A quadcopter's video aerial screws to a jack at the back of the body. Design the upright that carries this jack between deck and roof.

Heights are from the deck, widths from the centre line:
- jack with a 6.35 mm thread, axis 22.7 mm up, pointing back; its lock washer is 10 mm across;
- deck slot 6.1 x 2.1 mm, 5 deep, and roof slot 5.6 x 2.1 mm with round ends, 2 deep, both centred and long across the craft;
- posts hold the roof 30 mm above the deck;
- a radio receiver of 21.5 x 12 mm is taped to the front, its middle 9 mm up;
- when the aerial's head is struck in a crash, its soft copper stem bends before more than about 1,000 N mm reaches the jack.

It works outdoors among dust and grass. Yearly need: 2,000.

The aerial's stem acts as a fuse, so the plate only has to outlast 1,000 N mm. With the jack 22.7 mm up in a 30 mm span, the part below it takes 1,000 x 22.7 / 30 = 757 N mm. Beside the 6.5 mm jack hole, a plate 14 mm wide and 2 mm thick keeps a section modulus of 5 mm³. That makes 151 MPa, under a third of what aluminium 7075-T6 bears before it yields.

The 14 mm width also leaves 2 mm on each side of the lock washer, and gives the receiver's tape a flat land.

The plate is routed flat in one outline. A 6 mm foot and a 4 mm tab enter the slots at full thickness. The shoulders stand 30.08 mm apart, slightly more than the posts, so the closed roof holds the plate without screws. Reliefs of 1.6 mm at the tab roots let the shoulders sit down.

The part in CadQuery (millimetres):

```python
"""Antenna plate."""

import cadquery as cq

PLATE_T = 5
TOP_T = 2
THIN_T = 2
STRAP_T = 1.5
STRAP_GAP = 3
PAD_T = 1.5
BATTERY_Z = STRAP_T + PAD_T
PLATE_Z = BATTERY_Z + THIN_T + STRAP_GAP
DECK_Z = PLATE_Z + PLATE_T
POST_H = 30
ROOF_Z = DECK_Z + POST_H
FOOT_L = 6
FOOT_H = 4
NIP = 0.04  # the shoulders stand so far past each end of the posts, and the roof clamps them
SHOULDER_LOW, SHOULDER_HIGH = DECK_Z - NIP, ROOF_Z + NIP
BULKHEAD_W = 14
BULKHEAD_TAB = 4
SMA_Z = DECK_Z + 22.7
SMA_HOLE = 6.5


def tab(middle, length, root, reach):
    """A tab that stands on its root."""
    return cq.Workplane("XY").moveTo(middle, root + reach / 2).rect(length, abs(reach)).extrude(THIN_T)


RELIEF_D = 1.6


def reliefs(middle, length, root, reach):
    """Centres of the cutter's reliefs at a tab's root, so that its shoulders seat."""
    return [(middle + side * (length + RELIEF_D) / 2, root) for side in (-1, 1)]


BULKHEAD_TABS = [(0, BULKHEAD_TAB, SHOULDER_HIGH, TOP_T - NIP), (0, FOOT_L, SHOULDER_LOW, -FOOT_H)]


def make_antenna_plate():
    """Lies flat: y is the craft's height, with the top of the deck at y = 13."""
    plate = (
        cq.Workplane("XY")
        .moveTo(0, (SHOULDER_LOW + SHOULDER_HIGH) / 2)
        .rect(BULKHEAD_W, SHOULDER_HIGH - SHOULDER_LOW)
        .extrude(THIN_T)
        .edges("|Z")
        .fillet(1)
        .pushPoints([p for t in BULKHEAD_TABS for p in reliefs(*t)])
        .circle(RELIEF_D / 2)
        .cutThruAll()
        .pushPoints([(0, SMA_Z)])
        .circle(SMA_HOLE / 2)
        .cutThruAll()
    )
    for t in BULKHEAD_TABS:
        plate = plate.union(tab(*t))
    return plate


result = make_antenna_plate()
```
